Two of these per robot (80 a year) carry the arms' yoke out of the lift column, one on each rail. Datum: the mounting face of the rail's two blocks, midway between them, on the rail's centreline. The blocks sit 55 mm above and below, each with four M4 threads, 5 mm deep, on a 26 mm square. The ball nut's bridge bears on the inner side, 5 mm off the centreline, with M5 threads 18 and 32 mm forward and 20 mm up; it begins 10 mm forward. The yoke's plate bears on the same side, with M5 threads at (95, 129), (104, 75) and (113, 20) mm forward and up.

About 60 mm forward the part passes a slot 12 mm wide, centred on the rail. At the top of travel a cap hangs 120 mm above the datum, rising to 130 mm at 66 mm forward; leave 25 mm for a finger under it. Each side takes 90 N down and 45 N m tipping forward.

This is a foot on the rail blocks with a fin standing out through the slot. Both must be square to each other, so I mill it in one piece from 6061.

The fin is 10 mm thick, which leaves 1 mm on each side in the 12 mm slot. The foot is 35 mm wide, 158 mm long and 8 mm thick. That stays 2 mm behind the nut's bridge, and an M4 x 12 screw gets 4 mm into the block. Eight screws hold it.

The fin's top edge climbs gently and only rises to the highest yoke screw ahead of the cap, so over 30 mm stays free under the cap. Ahead of a straight cap edge only 21.7 mm is left, since the fin has to reach the yoke's plate there. That is 3.3 mm short of a finger's 25 mm, and the fin can't give it, as the highest yoke screw sits there. So I ask the cap's designer to cut its front edge back 4 mm, from 13 mm outside one fin to 13 mm outside the other. Square to the rail that is 3.9 mm, so with this cut the gap is 21.7 + 3.9 = 25.6 mm, and to the corners at the cut's ends √(21.7² + 13²) = 25.3 mm. The mast's foot then stands 0.7 mm over the cap's edge, which does no harm. The fin's front edge follows the yoke's plate, 9 degrees off the rail. A window lightens the middle and leaves limbs at least 20 mm deep. With the 45 N m as a couple about 100 mm apart, the upper limb carries 450 N and the slanting lower one 550 N, or 2.8 MPa. Five 5.5 mm holes take the screws of bridge and yoke.

The part in FreeCAD (millimetres):

```python
"""Carriage cheek, in the lift column's frame: x forward from the column's back, y across from the rail's centreline, z up along the rail. The brief's datum lies at (38, 0, 455)."""

import math
import FreeCAD as App
import Part
from FreeCAD import Vector

CLEAR = {2: 2.4, 3: 3.4, 4: 4.5, 5: 5.5, 6: 6.6}
CHASSIS_Z, CHASSIS_T = 126, 8
FLOOR = CHASSIS_Z + CHASSIS_T
LEAN = 9
COLUMN_X = -116
RAIL_PAD = 10
BLOCKS_W = (400, 510)
RAIL15 = dict(length=650, width=15, height=15, waist=11, pitch=60, hole=4.5, head=7.5, sink=5.3,
              top=28, gap=4.3, wide=34, long=61.4, steel=39.4, holes=(26, 26), thread=4, deep=5)
NUT_W = 460
BRIDGE_T = 30
BRIDGE_SCREW_U = (56, 70)
CHEEK_FOOT = 8
FIN_T = 10
SEAT_Z = 730
SPINE_X = 112
CARRIAGE_T, CARRIAGE_Z, CARRIAGE_SCREW_Z = 10, (-166, -28), (-40, -95, -150)


def grid(a, b):
    return [(x / 2, y / 2) for x in (-a, a) for y in (-b, b)]


def outline(points):
    """A polygon; a third number rounds that corner."""
    corners = [Vector(p[0], -FIN_T / 2, p[1]) for p in points]
    bends = []
    for i, p in enumerate(points):
        corner = corners[i]
        if len(p) > 2:
            back = (corners[i - 1] - corner).normalize()
            ahead = (corners[(i + 1) % len(corners)] - corner).normalize()
            half = back.getAngle(ahead) / 2
            reach = p[2] / math.tan(half)
            middle = (back + ahead).normalize() * (p[2] / math.sin(half) - p[2])
            bends.append((corner + back * reach, corner + middle, corner + ahead * reach))
        else:
            bends.append((corner,))
    edges = []
    for i, bend in enumerate(bends):
        edges.append(Part.LineSegment(bends[i - 1][-1], bend[0]).toShape())
        if len(bend) > 1:
            edges.append(Part.Arc(*bend).toShape())
    return Part.Face(Part.Wire(edges))


def drill(places, way, d, depth):
    return [Part.makeCylinder(d / 2, depth, place, way) for place in places]


COLUMN = App.Placement(Vector(COLUMN_X, 0, FLOOR), App.Rotation(Vector(0, 1, 0), LEAN))


def in_column(x, z):
    p = COLUMN.inverse().multVec(Vector(x, 0, z))
    return p.x, p.z


CHEEK_U = RAIL_PAD + RAIL15["top"]
BRIDGE_SCREWS = [(u, NUT_W + BRIDGE_T / 2) for u in BRIDGE_SCREW_U]
CARRIAGE_SCREWS = [in_column(SPINE_X - CARRIAGE_T / 2, SEAT_Z + z) for z in CARRIAGE_SCREW_Z]
CHEEK_SCREWS = [(y, w + along) for w in BLOCKS_W for along, y in grid(*RAIL15["holes"])]


def make_carriage_cheek():
    low, high = BLOCKS_W[0] - 22, BLOCKS_W[1] + 26
    ear = [(*in_column(x, SEAT_Z + CARRIAGE_Z[1]), 3) for x in (SPINE_X - CARRIAGE_T - 1, SPINE_X + 1)]  # behind it the fin stays a finger's width under the cap
    fin = outline([(CHEEK_U, low), (CHEEK_U, high), (128, high + 22, 14), *ear, (*in_column(SPINE_X + 1, SEAT_Z + CARRIAGE_Z[0]), 3), (CHEEK_U + CHEEK_FOOT, low)])
    window = outline([(86, low + 58, 8), (86, high - 14, 8), (118, high - 10, 8), (128, low + 86, 8)])
    through = Vector(0, FIN_T, 0)
    cheek = fin.extrude(through).cut(window.extrude(through))
    wide = RAIL15["wide"] + 1
    foot = Part.makeBox(CHEEK_FOOT, wide, high - low, Vector(CHEEK_U, -wide / 2, low))
    cheek = cheek.fuse(foot).removeSplitter()
    holes = drill([Vector(CHEEK_U, y, z) for y, z in CHEEK_SCREWS], Vector(1, 0, 0), CLEAR[4], CHEEK_FOOT)
    holes += drill([Vector(x, FIN_T / 2, z) for x, z in BRIDGE_SCREWS + CARRIAGE_SCREWS], Vector(0, -1, 0), CLEAR[5], FIN_T)
    return cheek.cut(holes)


result = make_carriage_cheek()
Part.show(result)
```
